Body of a powered orthosis joint, 80 a year. It ties gear and motor to the limb that stands still. Depths run from its face on that limb; angles from the moving limb's direction.

- Bearing 100 outside, 13 wide. Its outer race stands 2 mm out of the face, has a shim behind it, nominally 0.3 and picked to each race's measured width, and is nipped by 0.02 to 0.05.
- Turning inside: a 78 boss to depth 13.6, a 63 gear cup to depth 31.
- Gear ring 85 across, 7 thick, seated at depth 24; twelve M3 on a 75 circle.
- Motor plate at depth 39, with an 85 spigot 4.5 long; six M4 on 106 at ±45, 90 and 135°, 4 mm dowel at 0°.
- Fixed limb: fourteen M4 on 108 at ±15, 50, 70, 106, 127, 152 and 165°, 4 mm dowel at 0°.
- A 4 mm wire way from end to end at 180°, on 108.
- Torque 92 N m, once 840 N m; tilting 277 N m.
- At most 120 across, and light.

All but the holes and flutes is round about one axis, so I turn it from 7075 bar in two chuckings, then drill it and mill the flutes. The outside is 116, which puts the limb's M4 threads in the middle of an 8 mm wall around the bearing.

The bearing's bore is 11.26 deep. Race and shim need 11.3, so the limb nips them by 0.04. Behind it stands a 9 mm web with a 66 hole, which clears the cup by 1.5 all round. The gear ring seats on that web, with M3 threads right through it. At 840 N m each screw takes 840 / (0.0375 × 12) = 1.9 kN in shear, which a class 10.9 screw stands.

One 85 bore takes both gear ring and motor spigot, so they share a centre. Eight flutes between the motor plate's screws take out weight and leave 5.5 mm of wall around the 85 bore. The edge of a flute's floor comes within 2.8 mm of the web's corner on the bearing side. Were the wall so thin all round, 840 N m would shear it with 840 / 0.047 / (π × 94 × 2.8) = 22 MPa, which is little for 7075. The wire way is 39 long, so it is drilled from both ends.

CAD program (CadQuery, mm):

```python
"""Drive housing. Z runs from the fixed limb toward the motor, and the face on that limb, depth 0, is at Z = 24. The moving limb points to -Y."""

import math
import cadquery as cq

PITCH = {3: 0.5, 4: 0.7}
LEAD_IN = 0.5
DOWEL_PRESS = 3.97


def around(radius, angles):
    """Points on a circle; 0 is straight down, 90 toward +X."""
    return [(radius * math.sin(math.radians(a)), -radius * math.cos(math.radians(a))) for a in angles]


def evenly(radius, count, first=0):
    return around(radius, [first + k * 360 / count for k in range(count)])


def both(*sizes):
    return [side * size for size in sizes for side in (-1, 1)]


BEARING_OD = 100  # outer diameter
BEARING_B = 13  # width
BEARING_Z = 22
HOUSING_Z = 24
BEARING_R = BEARING_OD / 2
SHOULDER_R = 46
SHIM_T = 0.3
NIP = 0.04
BEARING_TOP = BEARING_Z + BEARING_B + SHIM_T - NIP
WEB_Z = 39
SPLINE_Z = 48
SPLINE_R = 42.5
PLATE_Z = 63
HOUSING_R = 58
RING_SCREW_R = 54
ROOT_SCREWS = {152: (17, 16), 165: (4, 30)}  # each pair's angle, seat and length; the inner pair is long, so that it stretches and shares its load
RING_ANGLES, ROOT_ANGLES = both(15, 106, 127), both(*ROOT_SCREWS)
STOP_ANGLES = (50, 70)
FLUTES, FLUTE_R, FLUTE_Z = evenly(70, 8, 22.5), 22, 41
SPLINE_SCREWS = evenly(37.5, 12)
PLATE_SCREWS, PLATE_DOWEL, RING_DOWEL = around(53, both(45, 90, 135)), around(53, [0]), around(RING_SCREW_R, [0])
LEAD_WAY, LEAD_WAY_D = around(RING_SCREW_R, [180]), 4
C = LEAD_IN
HOUSING_OUTSIDE = [(HOUSING_R - C, HOUSING_Z), (HOUSING_R, HOUSING_Z + C), (HOUSING_R, PLATE_Z - C), (HOUSING_R - C, PLATE_Z)]
HOUSING_BEARING_BORE = [(BEARING_R + C, HOUSING_Z), (BEARING_R, HOUSING_Z + C), (BEARING_R, BEARING_TOP), (SHOULDER_R, BEARING_TOP), (SHOULDER_R, WEB_Z), (33, WEB_Z)]
HOUSING_GEAR_BORE = [(SPLINE_R + 0.4, PLATE_Z), (SPLINE_R, PLATE_Z - 1), (SPLINE_R, SPLINE_Z), (33, SPLINE_Z)]
RING_SCREWS = around(RING_SCREW_R, sorted(RING_ANGLES + ROOT_ANGLES + both(*STOP_ANGLES)))

# The drill's diameter, and how far it goes on under a blind thread or reamed seat.
TAP_DRILL, TAP_FURTHER = 3.3, 3 * PITCH[4]
DOWEL_DRILL, DOWEL_FURTHER = 3.8, 1

# Seen from the fixed limb, local x points to -X; the hole patterns are symmetric about the YZ plane.
ring_face = cq.Workplane(cq.Plane(origin=(0, 0, HOUSING_Z), xDir=(-1, 0, 0), normal=(0, 0, -1)))
plate_face = cq.Workplane("XY", origin=(0, 0, PLATE_Z))

housing = (
    cq.Workplane("XZ")
    .polyline(HOUSING_OUTSIDE + HOUSING_GEAR_BORE + HOUSING_BEARING_BORE[::-1])
    .close()
    .revolve(360, (0, 0, 0), (0, 1, 0))
)

# Flutes
housing = (
    housing.copyWorkplane(cq.Workplane("XY", origin=(0, 0, FLUTE_Z)))
    .pushPoints(FLUTES)
    .circle(FLUTE_R)
    .cutBlind(PLATE_Z - FLUTE_Z)
)

# Ring side: M4 threads and a dowel seat
housing = (
    housing.copyWorkplane(ring_face)
    .pushPoints(RING_SCREWS)
    .cboreHole(TAP_DRILL, 4, 11.5, 11.5 + TAP_FURTHER)
    .copyWorkplane(ring_face)
    .pushPoints(RING_DOWEL)
    .cboreHole(DOWEL_DRILL, DOWEL_PRESS, 7, 7 + DOWEL_FURTHER)
)

# Plate side: lead way, M3 threads through the web, M4 threads and a dowel seat
housing = (
    housing.copyWorkplane(plate_face)
    .pushPoints(LEAD_WAY)
    .hole(LEAD_WAY_D)
    .copyWorkplane(plate_face)
    .pushPoints(SPLINE_SCREWS)
    .hole(3)
    .copyWorkplane(plate_face)
    .pushPoints(PLATE_SCREWS)
    .cboreHole(TAP_DRILL, 4, 9.5, 9.5 + TAP_FURTHER)
    .copyWorkplane(plate_face)
    .pushPoints(PLATE_DOWEL)
    .cboreHole(DOWEL_DRILL, DOWEL_PRESS, 7, 7 + DOWEL_FURTHER)
)

result = housing
```
